Inside a robot's wrist, one short shaft takes the tool drive from a mitre gear to a spur gear, through the middle of a hollow shaft that turns independently.

From the mitre's apex, along the shaft: mitre gear, bored to 19.97 mm for a press fit, 22 to 40 mm; needle bearing for a 20 mm shaft, without an inner ring, 42 to 54 mm; hollow shaft, bore 26 mm, 54 to 204 mm; spur gear, also bored to 19.97 mm, 206 to 224 mm; ball bearing 6004, 224 to 236 mm, backed by a cover.

The torque peaks at 80 N m in either direction, at up to 1,340 rpm. The mitre's teeth press with about 3,500 N, centred 24 mm from the apex, and push the shaft toward the ball bearing with 900 N. Everything runs in grease. Plan for 150 a year.

The thrust has to reach the ball bearing, and the spur gear stands in front of it. So the middle of the shaft is thicker, 24 mm, and ends in a shoulder at 206 mm. The shoulder pushes the gear, and the gear pushes the inner ring. Between the chamfers, and without the gear's keyway, about 64 mm² of it remains, so 900 N presses with 14 MPa. The 24 mm part still clears the hollow shaft by 1 mm all round.

Both ends are 20.014 mm for a press fit, with a 14 mm key under each gear. The needle track is ground to 19.99 mm and hardened.

The bending is greatest at the needle bearing, 24 mm behind the tooth force: 3,500 × 24 = 84,000 N mm, or about 107 MPa in bending, with 51 MPa of shear. But the worst section is the step to 24 mm, 8 mm farther on: it still sees 102 MPa in bending, and a corner with only the 0.2 mm of a sharp tool's nose would raise this to about 270 MPa. So the corner has a radius of 1 mm, which ends 1 mm short of the needle bearing. The notch then raises the bending to about 190 MPa and the shear to about 80 MPa, or 240 MPa together. Quenched and tempered 42CrMo4 bears this in reversing duty. The shaft is 213 mm long, short enough to turn from bright bar and then grind, and it stops 1 mm inside the bearing's outer face.

The part in CadQuery (millimetres):

```python
"""Twist cross shaft."""

import cadquery as cq

LEAD_IN = 0.5  # chamfer on turned edges
RACE_PLAY = 0.01  # a shaft is this much under the needle bearing's nominal bore


def interference(d):
    """Of a bearing's ring. It grows with the size, as in the fits m5 and N7."""
    return 0.014 if d < 30 else 0.02 if d < 50 else 0.022


def press_shaft(bore):
    return bore + interference(bore)


KEY_WIDTH, KEY_SUNK = 6, 3.5  # DIN 6885 A 6 x 6
SHORT_KEY = 14

BEARING_WIDTH = 12  # 6004
NEEDLE_BORE = 20  # HK2012
TWIST_GEAR_LENGTH = 18
SMALL_MITRE_FRONT, SMALL_MITRE_BACK = 22, 40
SIDE_FACE = 200
SIDE_BEARING = 24
SIDE_BEARING_Y = SIDE_FACE + SIDE_BEARING
TWIST_GEAR_Y = SIDE_BEARING_Y - TWIST_GEAR_LENGTH
SMALL_KEY_Z = SMALL_MITRE_BACK - 9
LARGE_SHAFT_START = 54
RACE = NEEDLE_BORE - RACE_PLAY
STEP_RADIUS = 1  # in the corner between the needle track and the thicker middle, where the shaft is stressed most

start, end = SMALL_MITRE_FRONT, SIDE_BEARING_Y + BEARING_WIDTH - 1
race_start, race_end = SMALL_MITRE_BACK + 1, LARGE_SHAFT_START + 2
seat_r, race_r, middle_r = press_shaft(20) / 2, RACE / 2, 24 / 2

shaft = (
    cq.Workplane("XZ")
    .moveTo(0, start)
    .lineTo(seat_r - LEAD_IN, start)
    .lineTo(seat_r, start + LEAD_IN)
    .lineTo(seat_r, race_start)
    .lineTo(race_r, race_start)
    .lineTo(race_r, race_end - STEP_RADIUS)
    .tangentArcPoint((race_r + STEP_RADIUS, race_end), relative=False)
    .lineTo(middle_r - LEAD_IN, race_end)
    .lineTo(middle_r, race_end + LEAD_IN)
    .lineTo(middle_r, TWIST_GEAR_Y - LEAD_IN)
    .lineTo(middle_r - LEAD_IN, TWIST_GEAR_Y)
    .lineTo(seat_r, TWIST_GEAR_Y)
    .lineTo(seat_r, end - LEAD_IN)
    .lineTo(seat_r - LEAD_IN, end)
    .lineTo(0, end)
    .close()
    .revolve(360, (0, 0, 0), (0, 1, 0))
)

keys = (
    cq.Workplane("YZ", origin=(20 / 2 - KEY_SUNK, 0, 0))
    .pushPoints([(0, SMALL_KEY_Z), (0, TWIST_GEAR_Y + 9)])
    .slot2D(SHORT_KEY, KEY_WIDTH, 90)
    .extrude(KEY_WIDTH)
)

result = shaft.cut(keys)
```
